Whatever a lawn robot runs into should touch this part before the wheels, whose outer faces lie 197 mm to each side of the centre line. It hangs by cable ties on two thin switch levers, 165 mm to each side and 4 mm high, whose springs also push it out; two arms at 146 mm to each side are bonded in from below, each by a tongue 4.2 mm thick and 7.35 mm high. A hit brings 0.14 J, taken by rubber buffers 20 mm wide behind it at the centre and at 146 mm to each side; sun heats it to 70 °C, and one is made a year.

Since switch springs carry and return it, the bar must be light. A PVC H section, 16 mm high and 7 mm wide with 1.3 mm walls, has 47 mm² of section and weighs about 26 g at full length. It is a stock profile, so the only work is to saw it to 394 mm, which just covers the wheels.

The H lies with its channels open above and below. The lower one is 4.4 mm wide and takes the arms' tongues with 0.1 mm of glue a side. The two walls stand apart in the direction of the blow, where they stiffen the bar most.

The worst hit is at an end, 41 mm beyond the outer buffer. If bending alone takes the 0.14 J, the force is about 110 N and the stress 110 x 41 x 3.5 / 353 = 45 MPa. Cold PVC just bears that; a hit in hot sun is to be tested.

The model, in FreeCAD:

```python
"""Bumper bar."""

import FreeCAD as App
import Part
from FreeCAD import Vector

SIDES = (-1, 1)
BAR_L, BAR_H, BAR_W, BAR_WALL = 394, 16, 7, 1.3
BAR_SECTION = [(s * y, s * z) for s in SIDES for y, z in (
    (BAR_W / 2, -BAR_H / 2), (BAR_W / 2, BAR_H / 2), (BAR_W / 2 - BAR_WALL, BAR_H / 2), (BAR_W / 2 - BAR_WALL, BAR_WALL / 2),
    (BAR_WALL - BAR_W / 2, BAR_WALL / 2), (BAR_WALL - BAR_W / 2, BAR_H / 2))]

points = [Vector(-BAR_L / 2, y, z) for y, z in BAR_SECTION]
section = Part.Face(Part.makePolygon(points + points[:1]))
bar = section.extrude(Vector(BAR_L, 0, 0))

result = bar
Part.show(result)
```
